Design a cross-frame for the nose of a survey drone. It holds up the front of the battery floor and keeps the thin body skin in shape. Heights are from the floor's underside.
- The skin's inside is a full oval here, about 207 mm wide and 207 high, with its middle 75 mm up. The frame is bonded to it.
- A seam tape, 25 wide and 0.5 thick, runs along the bottom of the skin.
- The floor is about 76 mm wide at this station and rests on the frame.
- The frame of a top hatch begins about 93 mm up; stay below it.
- Leads need the space above the floor. The battery packs, slid forward for removal, stop 4 mm behind the frame.
- Load: about 45 N downward when both packs are slid forward for removal.
- 150 a year, as light as is practical.

With 45 N to carry, stiffness against the skin matters more than strength. The frame is laser cut from 4 mm plywood, which is light, bonds well and needs no tool.

It is a U, not a ring. Below the floor it is a solid web that reaches down to the skin, so the floor's load goes straight into the hull. Above, two arms about 12 mm wide follow the flanks and leave the middle open for leads. They stop 81 mm up, 12 mm short of the hatch frame.

The outer edge is cut to the smaller of the hull's sections at the plywood's two faces, so a square laser edge fits the tapering nose with only glue to fill. A flat at the bottom clears the seam tape.

The part in CadQuery (millimetres):

```python
"""Nose frame, drawn flat: x across, y up from the ground under the drone, z through the plywood.

The battery floor's underside is at y = 191.
"""

from math import cos, hypot, pi, sin
import cadquery as cq

BOND = 0.16  # glue line
FUSELAGE_ROWS = [(0, 7, 233, 247, 2), (30, 32, 217, 270, 2.15), (80, 61, 198, 303, 2.3), (160, 89, 176, 343, 2.3), (260, 108, 158, 376, 2.3),
                 (380, 118, 148, 396, 2.3), (520, 117, 149, 402, 2.3), (680, 107, 161, 395, 2.3), (850, 91, 178, 379, 2.3), (1000, 75, 196, 363, 2.3),
                 (1160, 58, 214, 344, 2.3), (1320, 45, 228, 327, 2.3), (1480, 37, 238, 317, 2.2), (1620, 35, 245, 317, 2.1), (1730, 35, 250, 320, 2),
                 (1770, 35, 250, 320, 2)]
FUSELAGE_WALL = 1.5
FRAME_T, FLOOR_Z, DECK_Z = 4, 195, 276
TAPE_W, TAPE_T = 25, 0.5


class Batten:
    """Smooth curves through rows, over their first column, faired like a bent batten."""

    def __init__(self, rows):
        self.rows, self.ys = rows, [r[0] for r in rows]
        steps = [b - a for a, b in zip(self.ys, self.ys[1:])]
        rates = [[(v - u) / h for u, v in zip(a, b)] for a, b, h in zip(rows, rows[1:], steps)]
        self.slopes = [rates[0], *([2 * p * q / (p + q) if p * q > 0 else 0 for p, q in zip(a, b)] for a, b in zip(rates, rates[1:])), rates[-1]]
        for _ in range(20):
            self.slopes[0] = [(3 * r - s) / 2 for r, s in zip(rates[0], self.slopes[1])]
            for k, (g, h) in enumerate(zip(steps, steps[1:]), 1):
                self.slopes[k] = [(h * (3 * p - a) + g * (3 * q - b)) / (2 * (g + h))
                                  for p, q, a, b in zip(rates[k - 1], rates[k], self.slopes[k - 1], self.slopes[k + 1])]

    def row(self, y):
        k = min(max(sum(v <= y for v in self.ys) - 1, 0), len(self.ys) - 2)
        h = self.ys[k + 1] - self.ys[k]
        t = (y - self.ys[k]) / h
        return [(1 + 2 * t) * (1 - t) ** 2 * a + t * (1 - t) ** 2 * h * p + t * t * (3 - 2 * t) * b + t * t * (t - 1) * h * q
                for a, b, p, q in zip(self.rows[k], self.rows[k + 1], self.slopes[k], self.slopes[k + 1])][1:]


class Hull(Batten):
    """A streamlined body along y through its rows. inset is a depth under its outer face."""

    def sizes(self, y, inset=0):
        """Half width, half height, height of the middle, fullness."""
        wide, keel, crown, full = self.row(y)
        side, under, over, _ = (inset * hypot(1, b - a) for a, b in zip(self.row(y - 0.5), self.row(y + 0.5)))
        return max(wide - side, 0.4), max((crown - over - keel - under) / 2, 0.4), (crown - over + keel + under) / 2, full

    def height(self, x, y, side=1, inset=0):
        wide, high, mid, full = self.sizes(y, inset)
        return mid + side * high * max(1 - abs(x / wide) ** full, 0) ** (1 / full)

    def points(self, y, inset):
        """Round a section, over the crown first, laid flat."""
        wide, high, mid, full = self.sizes(y, inset)
        turns = [(-cos(k * pi / 12), sin(k * pi / 12)) for k in range(24)]
        return [cq.Vector(wide * c * (r := (abs(c) ** full + abs(s) ** full) ** (-1 / full)), mid + high * s * r, 0) for c, s in turns]

    def section(self, y, inset=0):
        points = self.points(y, inset)
        edge = cq.Edge.makeSpline(points, periodic=True, parameters=list(range(len(points) + 1)))
        return cq.Wire.assembleEdges([edge])


FUSELAGE = Hull(FUSELAGE_ROWS)

y, width = 242, 12  # y, width of the ring
face = min((y - FRAME_T / 2, y + FRAME_T / 2), key=lambda v: sum(FUSELAGE.sizes(v)[:2]))
outer, inner = (FUSELAGE.section(face, FUSELAGE_WALL + inset) for inset in (BOND, width))
sill = DECK_Z - FRAME_T
flat = FUSELAGE.height(TAPE_W / 2, face, -1, FUSELAGE_WALL + 2 * BOND + TAPE_T)

windows = (
    cq.Sketch()
    .face(inner)
    .push([(0, FLOOR_Z - FRAME_T - 50)])
    .rect(300, 100, mode="s")
    .reset()
    .clean()
)
outline = (
    cq.Sketch()
    .face(outer)
    .push([(0, flat - 5)])
    .rect(300, 10, mode="s")  # flat under the seam tape
    .reset()
    .push([(0, sill + 100)])
    .rect(300, 200, mode="s")  # clear of the hatch
    .reset()
    .clean()
)

# half the thickness, then mirrored about the middle of the plywood
frame = (
    cq.Workplane("XY")
    .placeSketch(outline)
    .extrude(FRAME_T / 2)
    .cut(cq.Workplane("XY").placeSketch(windows).extrude(FRAME_T / 2))
    .mirror("XY", union=True)
)

result = frame
```
